A cryopump catches argon and hydrogen on a stack of six fins at about 15 K, and the first fin must hold the other five and pass the stack's heat, about 1 W, into the cold head. The cold head ends in a 50 mm flange inside the stack, whose face has four M4 threads on a 42 mm circle, shared with a front panel; measured from the face's indium foil, away from the inlet, the next fin starts at 19 mm with a collar 61.2 mm outside that widens by 2° a side for 28 mm, followed by a skirt at 50° to the face. To stay in the shadow of the inlet louver the fin may be 107 mm across at most, it carries some 8 g of charcoal in a 2 mm layer that the inlet must not see, and yearly demand is 400.

One piece has to be mounting, stem and fin, so it is a cup with a flared skirt, spun from 0.6 mm OFHC copper. Its shape opens all the way, so it comes off the mandrel.

The flat floor has four 4.5 mm holes for the screws. The collar is 60 mm inside at the foot, 5 mm clear of the flange all round, and 28 mm high. It widens by 2° a side. At 19 mm up that makes 19 × tan 2° = 0.66 mm, so the next fin's 0.6 mm sheet nests inside with about 0.06 mm for solder.

The collar's 115 mm² section passes the heat with a rise of 1 W × 28 mm / (115 mm² × 0.5 W/mm·K) = 0.5 K.

The skirt slopes at 50°, parallel to the next one, and ends just inside 107 mm. Charcoal goes on the face turned away from the inlet, and 9.6 mm stays open above it for gas. Nickel plating follows the soldering.

The part in OpenSCAD (millimetres):

```openscad
// Array cup. The first fin of the stack, which is screwed to the cold head's flange.

$fn = 192;
eps = 0.01;

CLEAR_M4 = 4.5;
STATION_2_PCD = 42;
FIN_T = 0.6;
FIN_CORNER = 2;
CONE_R = 30;
CONE_COLLAR = 28;
CONE_TAPER = 2;
CONE_SLOPE = 50;
CONE_RIM = 53;
ARRAY_HOLE = 6;
ARC_STEPS = 24;

function heading(p, q) = atan2(q.y - p.y, q.x - p.x);
function right_of(a) = [sin(a), -cos(a)];
function reverse(list) = [for (i = [len(list) - 1 : -1 : 0]) list[i]];

// Arc at corner p, from heading a to heading b, shifted to the right by t.
function bend(p, a, b, r, t) =
    let (s = sign(b - a),
         centre = p - s * r / cos((b - a) / 2) * right_of((a + b) / 2))
    [for (k = [0 : ARC_STEPS])
        centre + s * (r + s * t) * right_of(a + (b - a) * k / ARC_STEPS)];

// The line with rounded corners, shifted to the right by t.
function rounded_line(line, r, t) =
    let (n = len(line) - 1)
    [
        line[0] + t * right_of(heading(line[0], line[1])),
        for (i = [1 : n - 1])
            each bend(line[i], heading(line[i - 1], line[i]),
                      heading(line[i], line[i + 1]), r, t),
        line[n] + t * right_of(heading(line[n - 1], line[n]))
    ];

// A tapered collar, in which the next fin's collar nests, and a skirt.
function cone_line(hole) =
    let (knee = CONE_R + CONE_COLLAR * tan(CONE_TAPER))
    [[hole / 2, 0], [CONE_R, 0], [knee, CONE_COLLAR],
     [CONE_RIM, CONE_COLLAR + (CONE_RIM - knee) * tan(CONE_SLOPE)]];

// Sheet laid on the outside of a mandrel's outline.
module make_spun(inside, corner = FIN_CORNER, thickness = FIN_T) {
    rotate_extrude()
        polygon(concat(rounded_line(inside, corner, 0),
                       reverse(rounded_line(inside, corner, thickness))));
}

module array_bolts(d) {
    for (k = [0 : 3])
        rotate([0, 0, 90 * k])
            translate([STATION_2_PCD / 2, 0, -FIN_T - eps])
                cylinder(d = d, h = FIN_T + 2 * eps);
}

difference() {
    make_spun(cone_line(ARRAY_HOLE));
    array_bolts(CLEAR_M4);
}
```
